This is the upper housing of a small drive unit that swivels endlessly under a toy. Take the crossing of the upright swivel axis and the level drive axle as zero. The 2 mm steel axle carries two wheels, 20 mm across and 4.4 mm wide, with inner faces 8.2 mm from the middle; their edges are bevelled, 1 mm in radius over 0.8 mm of width. Between them sits a crown gear, 14.4 mm across, whose hub spans 12.55 mm and needs a stop at 6.4 mm on each side. A 2 mm steel shaft comes down the swivel axis; its pinion, 8.6 mm across, fills the heights from 3 to 7.8 mm. Above, a fixed acetal bearing starts at a thrust face 9.45 mm up and ends at 20.4 mm; its bore narrows from 6.3 to 6.06 mm on the way. A fixed round wall of 17.9 mm radius surrounds the unit, and a cover closes it from below at axle height. It carries up to 4 N upright, greased, on dusty floors. Yearly need: 200,000.

Acetal suits a piece that is bearing, journal and housing at once, and it moulds in one shot. It runs well on the greased steel of axle and shaft. The neck and the roof run on the fixed bearing's acetal, a pair that squeaks and wears when dry; the load of 4 N is light, but these faces depend on their grease.

The cup ends at axle height, so each axle bearing is half a 2.2 mm bore and the axle drops in with its wheels already fitted. Two inner walls, 1.3 mm thick, carry these bores; their inner faces at 6.4 mm stop the crown's hub.

The wheels' outer corners sweep a radius of 15.5 mm. With 0.6 mm of clearance and a 1.3 mm wall, the cup has a radius of 17.4 mm, still 0.5 mm clear of the fixed wall. The roof's top is at 9.4 mm, below the wheels' tops, so two slots let them through.

A 6 mm neck, 10.6 mm long, turns in the fixed bearing, and the roof round it takes the thrust. The neck's bore guides the shaft at 2.2 mm near the roof and is wider above. Two bosses, 10.6 mm before and behind the axis, take the cover's screws.

The part in FreeCAD (millimetres):

```python
"""Turret."""

import math
import FreeCAD as App
import Part
from FreeCAD import Vector

DRAFT = 1.0
CORE_DRAFT = 0.6
SCREW_D = 2.3
PILOT_UNDER, BOSS_D = 0.4, 4.6  # a pilot is so much under its screw
SPIGOT = 1.2  # each boss enters the other half's well by this much, and locates it
TURRET_R, TURRET_Z, TURRET_SCREW_Y = 17.4, (2.6, 19.4), 10.6
DRIVE_R = 10
DRIVE_WIDTH = 4.4
DRIVE_X = 8.2
DRIVE_WALL = (6.4, 7.7)
SHAFT_BORE = 2.2
NECK_D = 6
TRAY_Z = 34
SIDES = (1, -1)


def tan(angle):
    return math.tan(math.radians(angle))


def rect(x0, x1, y0, y1, z):
    points = [(x0, y0), (x1, y0), (x1, y1), (x0, y1), (x0, y0)]
    return Part.makePolygon([Vector(x, y, z) for x, y in points])


def mirrored(solid):
    """Left and right."""
    return [solid, solid.mirror(Vector(0, 0, 0), Vector(1, 0, 0))]


def cone(r0, r1, start, end, at=(0, 0)):
    return Part.makeCone(r0, r1, end - start, Vector(at[0], at[1], start))


def peg(d, start, end, at=(0, 0), taper=CORE_DRAFT):
    """A round peg, d across at its start."""
    return cone(d / 2, d / 2 - (end - start) * tan(taper), start, end, at)


def pilot(at, meet, end, d=SCREW_D):
    """The hole in which a screw forms its own thread, with a lead-in."""
    r = (d - PILOT_UNDER) / 2
    return [
        cone(d / 2 + 0.1, r, meet, meet + 0.35, at),
        cone(r, r - (end - meet) * tan(0.55), meet + 0.35, end, at),
    ]


def drive_axle_seat():
    return Part.makeCylinder(SHAFT_BORE / 2, 2 * DRIVE_X, Vector(DRIVE_X, 0, 0), Vector(-1, 0, 0))


def turret_half(height):
    """A cup about the swivel, split on the drive axle, with a bearing wall inside each wheel."""
    x0, x1 = DRIVE_WALL
    lean = height * tan(CORE_DRAFT)
    wall = Part.makeLoft([
        rect(x0, x1, -20, 20, 0),
        rect(x0 - lean, x1 + lean, -20 - lean, 20 + lean, height),
    ], True, True)
    screws = [(0, side * TURRET_SCREW_Y) for side in SIDES]
    chord = math.sqrt((DRIVE_R + 0.8) ** 2 - (height - 1.4) ** 2)

    skin = peg(2 * TURRET_R, 0, height, taper=DRAFT)
    room = peg(2 * (TURRET_R - 1.3), -1, height - 1.4, taper=DRAFT)
    room.rotate(Vector(0, 0, 0), Vector(0, 0, 1), 64)  # the cone's seam lies within a bearing wall
    half = skin.cut(room.cut(mirrored(wall)))

    # the bosses end inside the roof
    half = half.fuse([peg(BOSS_D, -SPIGOT, height - 0.7, at, -CORE_DRAFT) for at in screws])
    for at in screws:
        for hole in pilot(at, -SPIGOT, height - 1.2):
            half = half.cut(hole)

    slot = Part.makeBox(DRIVE_WIDTH + 0.75, 2 * chord, 2.5, Vector(DRIVE_X - 0.35, -chord, height - 1.5))
    half = half.cut(mirrored(slot))
    return half.cut(drive_axle_seat())


height = TURRET_Z[1] - DRIVE_R
top = TRAY_Z - 4 - DRIVE_R

turret = turret_half(height).fuse(peg(NECK_D, height, top))
turret = turret.cut(Part.makeCylinder(SHAFT_BORE / 2, height + 1.5))
turret = turret.cut(cone(SHAFT_BORE / 2, 1.55, height + 1.5, height + 2))
turret = turret.cut(cone(1.55, 1.65, height + 2, top))

result = turret
Part.show(result)
```
